Two upright side members carry the chassis of a driverless forklift that weighs 5.5 t laden; 800 are needed a year. Measured in mm from the load axle at floor level (x toward the forks, z up), each holds an 80 mm axle spigot at x 0, z 115, with 24 kN acting 65 outboard, and a mast bearing on its top edge at z 955, x −94 to 46, with 14 kN down and 13 kN forward. It joins a floor at z 140 to 165 and crosswalls whose rear faces are at x −1,200, −650 and −280; a battery at x −1,105 to −675, z 205 to 800, rolls out sideways on tracks that stand on that floor, and its clamp takes M10 screws at x −875 and −745, z 892. A 118 kg weight hangs on M20 bolts at (−1,400, 540) and (−1,300, 740), a 25 mm pin enters from outside at (−160, 235), and a loom bound for a 36 mm hole in the post outside passes at (−1,296, 905).

One plate has to join axle, mast bearing and tail, so I cut it in one piece from 25 mm S355. Laser cutting gives the outline and the openings in one setting; the threaded holes follow, in a jig.

The wheel bends the plate sideways: 24 kN × 65 mm = 1.56 kNm. If 255 mm of plate length beside the axle hole carries it, that is 1.56 kNm / 26,600 mm³ = 59 MPa.

The battery opening is 450 x 705. It leaves 10 mm on each side of the battery and starts at z 165, level with the floor that the tracks stand on. Belts 95 mm high below and 85 mm above carry the bending past it, and its corners have a radius of 15.

The axle hole is 80.3 mm, so the spigot drops in and locates itself for welding. A laser can miss by 0.5 mm in plate this thick, more than that fit allows, so it cuts this hole at 76 mm and the hole is bored to size in the jig. A 60 mm hole lets the tilt pin through with room for a hand tool. The loom hole is 44 mm, 4 mm wider all round than the post's. The M20 bolts get 22 mm holes.

The part in build123d (millimetres):

```python
"""Frame plate. x runs from the load axle toward the forks, y up from the floor; the thickness lies along z."""

from build123d import *

HANDS = (-1, 1)  # toward the tail, toward the forks
CUT = Mode.SUBTRACT
UPRIGHT = (Align.CENTER, Align.CENTER, Align.MIN)
CLEAR = {3: 3.4, 4: 4.5, 5: 5.5, 6: 6.6, 8: 9, 10: 11, 12: 13.5, 14: 15.5, 16: 17.5, 20: 22}
LOOM_D = 36
PLATE = 25
BELLY, FRAME_TOP, FRAME_REAR, FRAME_FRONT = 140, 955, -1500, 58
FLOOR_TOP = BELLY + PLATE
FRAME_OUTLINE = [(FRAME_REAR, BELLY, 10), (-1480, 70, 20), (-240, 70, 30), (-160, 55, 30), (75, 55, 40), (75, 230, 30), (FRAME_FRONT, 290, 30), (FRAME_FRONT, FRAME_TOP, 5), (-1420, FRAME_TOP, 30), (FRAME_REAR, 480, 30)]
LOOM_HOLE = (-1296, 905)
WEIGHT_BOLTS = [(-1400, 540), (-1300, 740)]
TRACK_ROLLER = 32
TRACK_AXLE_Z = 24
BATTERY_X, BATTERY_Z = (-1105, -675), (FLOOR_TOP + TRACK_AXLE_Z + TRACK_ROLLER / 2, 800)
BATTERY_BAR_X = -810
BATTERY_BAR_SCREWS, BATTERY_SCREWS = ([(BATTERY_BAR_X + s * 65, z) for s in HANDS] for z in (892, 765))
WHEEL_R = 115
AXLE_SPIGOT = 80
TILT_PIN = (-160, 235)


def area(points):
    return sum(a[0] * b[1] - b[0] * a[1] for a, b in zip(points, points[1:] + points[:1])) / 2


def profile(points, plane=Plane.XY):
    """A polygon; a third number rounds that corner."""
    points = list(points) if area(list(points)) > 0 else list(points)[::-1]
    with BuildSketch(plane) as sketch:
        Polygon(*[p[:2] for p in points], align=None)
        for u, v, *radius in points:
            if radius and radius[0]:
                fillet(sketch.vertices().sort_by_distance((u, v, 0))[0], radius[0])
    return sketch.sketch


def panel(u0, u1, v0, v1, radius=0, plane=Plane.XY):
    return profile([(u0, v0, radius), (u1, v0, radius), (u1, v1, radius), (u0, v1, radius)], plane)


def bosses(points, d, height, plane=Plane.XY, mode=Mode.ADD):
    """Cylinders that stand on the plane."""
    with Locations(plane), Locations(*points):
        Cylinder(d / 2, height, align=UPRIGHT, mode=mode)


def drill(points, d, depth, plane=Plane.XY):
    bosses(points, d, depth, plane, CUT)


with BuildPart() as plate:
    extrude(profile(FRAME_OUTLINE), PLATE)
    extrude(panel(BATTERY_X[0] - 10, BATTERY_X[1] + 10, FLOOR_TOP, BATTERY_Z[1] + 70, 15), PLATE, mode=CUT)
    drill([(0, WHEEL_R)], AXLE_SPIGOT + 0.3, PLATE)
    drill([TILT_PIN], 60, PLATE)
    drill([LOOM_HOLE], LOOM_D + 8, PLATE)
    drill(WEIGHT_BOLTS, CLEAR[20], PLATE)
    drill(BATTERY_BAR_SCREWS, 10, PLATE)

result = plate.part
```
